Four of these hold the ends of two small steel shafts in a servo's moulded housing. All four places take the same part.

- Housing: glass-filled nylon bosses, 7.5 mm across, with a blind or through hole that can be moulded to suit; at least 2 mm of depth is available.
- One shaft is a fixed, hardened 2.5 mm pin. It loads its worst end with 270 N sideways at stall.
- The other is a hardened 2.49 mm journal, 2.2 mm long, that turns at about 490 rpm with up to 110 N.
- Gears run against the boss's end and must not rub on the nylon.
- Greased for life; the nylon swells a little with moisture.
- Total need: 80,000 a year.

A bare 2.5 mm pin would press the nylon with 270 / (2.5 x 2.4) = 45 MPa. A shank of 4.5 mm, seated 2 mm deep, brings that down to 30 MPa and gives the turning journal a proper bearing. Phosphor bronze suits hardened steel in grease.

The bush is 2.4 mm long with a bore of 2.51 mm, which fits both shafts: 0.01 mm of play on the pin and 0.02 on the journal. Its flange, 5.5 mm across and 0.4 thick, takes the gears' thrust and sets how deep the bush goes in.

The shank is 4.54 mm over its knurl, for 0.04 of press in a 4.5 mm seat, so it keeps its grip when the nylon swells. The bush is turned from bar. It is knurled while still solid and reamed afterwards, so that the knurling cannot close the thin wall onto the bore.

The part in FreeCAD (millimetres):

```python
"""Pin bush. The shank is knurled; drawn smooth"""

import FreeCAD as App
import Part
from FreeCAD import Vector

PLASTIC_PRESS = 0.04
EDGE = 0.15
BUSH_D = 4.5
BUSH_BORE = 2.51
BUSH_L = 2.4
BUSH_FLANGE_D = 5.5
BUSH_FLANGE_T = 0.4


def section(points):
    """A half section in radius and height, to revolve; or a side view in x and z."""
    corners = [Vector(x, 0, z) for x, z in points]
    return Part.Face(Part.makePolygon(corners + corners[:1]))


def plain_bore(d, length, edge=EDGE):
    """The inside of a turned section, from top to bottom, with both mouths broken."""
    return [(d / 2 + edge, length), (d / 2, length - edge), (d / 2, edge), (d / 2 + edge, 0)]


BUSH_R = (BUSH_D + PLASTIC_PRESS) / 2
BUSH_BLANK = [(BUSH_FLANGE_D / 2, 0), (BUSH_FLANGE_D / 2, BUSH_FLANGE_T), (BUSH_R, BUSH_FLANGE_T), (BUSH_R, BUSH_L - EDGE), (BUSH_R - EDGE, BUSH_L)]

bush = section(BUSH_BLANK + plain_bore(BUSH_BORE, BUSH_L)).revolve(Vector(0, 0, 0), Vector(0, 0, 1), 360)

result = bush
Part.show(result)
```
